Fixed end of a bed actuator: it carries the screw's thrust bearing and pins to the bed frame. Distances run rearwards from the face that bolts to the gear unit.

- Bearing: 6203, Ø40 × 12 mm, starting at the datum. The gear unit's 2 mm bearing plate holds it in there and takes the pull, which reaches this part through the four screws.
- Screw tail and M8 lock nut, 15 mm across corners, turn inside, out to 24 mm.
- Pin: 10 mm, axis at 40.5 mm, through a bed lug 8 mm thick and rounded to 12.5 mm radius.
- Housing wall: outer face at 25.5 mm, with a Ø28.2 mm opening. A 28 × 3 mm O-ring seals this part in a Ø32.6 mm gland just inside.
- Screws, 4.2 mm, at (±21, 23) and (±24.5, −19) from the axis. Dowels, 3 mm, at (±19.5, −24); they set the gear centres.
- 3,430 N push, 2,500 N pull.
- IP54; 20,000 a year.

All the push passes from a round bearing seat to a fork within 40.5 mm. A die casting in aluminium A380 does both in one piece, with the seat, neck and holes machined and the rest painted.

- **Thrust:** the Ø40 bore steps down to Ø35 behind the bearing. That shoulder has 295 mm², so the push gives 12 MPa.
- **Neck:** Ø28 mm, which the O-ring grips with about 22% of squeeze. Inside, a Ø17.4 mm bore clears the lock nut and leaves a 5.3 mm wall.
- **Fork:** the slot's floor is 13 mm from the pin and 8.2 mm wide. A 2.4 mm web closes it off from the bearing's room, so no water gets through. Draft widens the slot to 8.9 mm at the pin.
- **Pin holes:** 10.2 mm, countersunk. The pull gives about 21 MPa beside them.
- **Flange:** 5 mm thick, with the dowels pressed in.

The model, in CadQuery:

```python
"""Rear clevis. Origin on the face that bears on the bearing plate."""

import cadquery as cq
from math import acos, atan2, cos, hypot, radians, sin, sqrt, tan

REAR_PIN_X = 59
FORK_W, FORK_H, FORK_SLOT, PIN_HOLE, FORK_DRAFT = 21, 22, 8.2, 10.2, 1.5
FORK_DEPTH, FORK_FILLET = 13, 0.8  # from the pin's axis to the slot's floor, where it is FORK_SLOT wide: for a bed lug 8 thick and R12.5
CSK_D = 12.4
TAIL_X = 16.5
BEARING_D = 40
BEARING_W = 12
BUSH_FLANGE_T = 2
BEARING_X = TAIL_X + BUSH_FLANGE_T
RETAINER_HOLE = 35
MOUNT_T = 5
MOUNT_NECK_D = 28
MOUNT_SEAT_X = 38
GLAND_D = 32.6
CASE_R = 29.2
LUG_R = 4.2
DOWEL_D = 3
LUGS = [(way * y, z) for y, z in ((21, 23), (24.5, -19)) for way in (-1, 1)]
DOWELS = [(way * 19.5, -24) for way in (-1, 1)]  # they set the rear clevis, and so the worm gear's centres
SHELL_REAR = 44


def spun(*corners):
    """A round body from the (station, diameter) corners of its section."""
    return (
        cq.Workplane("XY")
        .polyline([(s, d / 2) for s, d in corners])
        .close()
        .revolve(360, (0, 0, 0), (1, 0, 0))
    )


def fork(root, tip, edge):
    """The body of a fork about an upright pin at the origin, from x = root to its round tip."""
    slope = tan(radians(FORK_DRAFT))
    plan = [(x, s * (FORK_W / 2 - x * slope)) for x, s in ((root, 1), (tip, 1), (tip, -1), (root, -1))]
    side = [(x, s * (FORK_H / 2 - x * slope)) for x, s in ((2 * root, 1), (2 * tip, 1), (2 * tip, -1), (2 * root, -1))]
    return (
        cq.Workplane("XY")
        .polyline(plan)
        .close()
        .extrude(FORK_H, both=True)
        .edges("|Z and >X")
        .fillet(FORK_W / 2 - 1)
        .intersect(cq.Workplane("XZ").polyline(side).close().extrude(FORK_W, both=True))
        .edges()
        .filter(lambda e: abs(e.Center().z) > 1 and abs(e.Center().x - root) > 1)
        .fillet(edge)
    )


def fork_slot():
    """The room for the bed's lug, open toward +x."""
    slope = tan(radians(FORK_DRAFT))
    side = [(x, s * (FORK_SLOT / 2 + (x + FORK_DEPTH + 5) * slope)) for x, s in ((-20, 1), (20, 1), (20, -1), (-20, -1))]
    return (
        cq.Workplane("XY")
        .rect(2 * FORK_DEPTH + 10, 2 * FORK_DEPTH)
        .extrude(FORK_H, both=True)
        .edges("|Z")
        .fillet(1)
        .intersect(cq.Workplane("XZ").polyline(side).close().extrude(FORK_W, both=True))
        .edges()
        .filter(lambda e: abs(e.Center().z) > 1)
        .fillet(FORK_FILLET)
        .translate((5, 0, 0))
    )


def blend(centre, lug_r, way, inset):
    """Where the R2 fillet between the flange's disc and a lug touches the disc, and where it touches the lug."""
    y, z = centre
    r = CASE_R - 0.2
    d, to_disc, to_lug = hypot(y, z), r + 2, lug_r + 2
    angle = atan2(z, y) + way * acos((d**2 + to_disc**2 - to_lug**2) / (2 * d * to_disc))
    fy, fz = to_disc * cos(angle), to_disc * sin(angle)
    k = (lug_r - inset) / to_lug
    return ((r - inset) * cos(angle), (r - inset) * sin(angle)), (y + k * (fy - y), z + k * (fz - z))


def mount_outline(x, inset):
    """The +y half of the flange, at a station and drawn in by the inset."""
    r, lug_r, dowel_r = CASE_R - 0.2 - inset, LUG_R - inset, DOWEL_D + 0.3 - inset
    flat = r - 0.3
    flat_end = sqrt(r**2 - flat**2)
    upper, lower, dowel = LUGS[1], LUGS[3], DOWELS[1]

    disc_1, lug_1 = blend(upper, LUG_R, 1, inset)
    disc_2, lug_2 = blend(upper, LUG_R, -1, inset)
    disc_3, lug_3 = blend(lower, LUG_R, 1, inset)
    disc_4, lug_4 = blend(dowel, DOWEL_D + 0.3, -1, inset)

    # The straight side from the lower lug to the dowel's end
    length = hypot(dowel[0] - lower[0], dowel[1] - lower[1])
    uy, uz = (dowel[0] - lower[0]) / length, (dowel[1] - lower[1]) / length
    along = sqrt(lug_r**2 - dowel_r**2)
    side_start = (lower[0] + along * uy - dowel_r * uz, lower[1] + along * uz + dowel_r * uy)
    side_end = (dowel[0] - dowel_r * uz, dowel[1] + dowel_r * uy)

    return (
        cq.Workplane("YZ", origin=(x, 0, 0))
        .moveTo(0, flat)
        .lineTo(flat_end, flat)
        .threePointArc((r * cos(radians(70)), r * sin(radians(70))), disc_1)
        .tangentArcPoint(lug_1, relative=False)
        .tangentArcPoint(lug_2, relative=False)
        .tangentArcPoint(disc_2, relative=False)
        .tangentArcPoint(disc_3, relative=False)
        .tangentArcPoint(lug_3, relative=False)
        .tangentArcPoint(side_start, relative=False)
        .lineTo(*side_end)
        .tangentArcPoint(lug_4, relative=False)
        .tangentArcPoint(disc_4, relative=False)
        .tangentArcPoint((flat_end, -flat), relative=False)
        .lineTo(0, -flat)
        .close()
        .val()
    )


pin, seat, neck_end = REAR_PIN_X - BEARING_X, MOUNT_SEAT_X - BEARING_X, SHELL_REAR + 0.3 - BEARING_X
draft = MOUNT_T * tan(radians(2))

# Flange, body and fork
half_flange = cq.Workplane(obj=cq.Solid.makeLoft([mount_outline(0, 0), mount_outline(MOUNT_T, draft)], True))
clevis = half_flange.union(half_flange.mirror("XZ"))
clevis = clevis.union(
    spun((MOUNT_T, 0), (MOUNT_T, 47.6), (BEARING_W + 2, 47), (seat - 2, 38), (seat - 2, GLAND_D - 0.4), (seat, GLAND_D - 0.6),
         (seat, MOUNT_NECK_D), (neck_end, MOUNT_NECK_D - 0.2), (neck_end, 0))
)
clevis = clevis.union(fork(neck_end - pin, 12.5, 5).translate((pin, 0, 0)))
clevis = clevis.cut(fork_slot().translate((pin, 0, 0)))

# Bearing seat and bore
clevis = clevis.cut(
    spun((0, 0), (0, BEARING_D), (BEARING_W, BEARING_D), (BEARING_W, RETAINER_HOLE), (BEARING_W + 1, RETAINER_HOLE - 0.5), (seat - 1, 17.4),
         (neck_end - 0.7, 16.8), (neck_end - 0.7, 0))
)

# Screw holes in the lugs
lug_hole = cq.Solid.makeCone(2.4 - draft, 2.4, MOUNT_T)
clevis = clevis.cut(
    cq.Workplane("YZ").pushPoints(LUGS).eachpoint(lambda loc: lug_hole.moved(loc), useLocalCoordinates=True)
)

# Pin hole, countersunk from both sides and clear above the countersinks
pin_hole = (
    cq.Workplane("XZ", origin=(pin, 0, 0))
    .polyline([
        (0, 0),
        (PIN_HOLE / 2, 0),
        (PIN_HOLE / 2, FORK_H / 2 - (CSK_D - PIN_HOLE) / 2),
        (CSK_D / 2, FORK_H / 2),
        (CSK_D / 2, FORK_H),
        (0, FORK_H),
    ])
    .close()
    .revolve(360, (0, 0, 0), (0, 1, 0))
)
clevis = clevis.cut(pin_hole).cut(pin_hole.mirror("XY"))

# Dowel holes
clevis = clevis.cut(cq.Workplane("YZ").pushPoints(DOWELS).circle(DOWEL_D / 2 - 0.01).extrude(MOUNT_T))

result = clevis
```
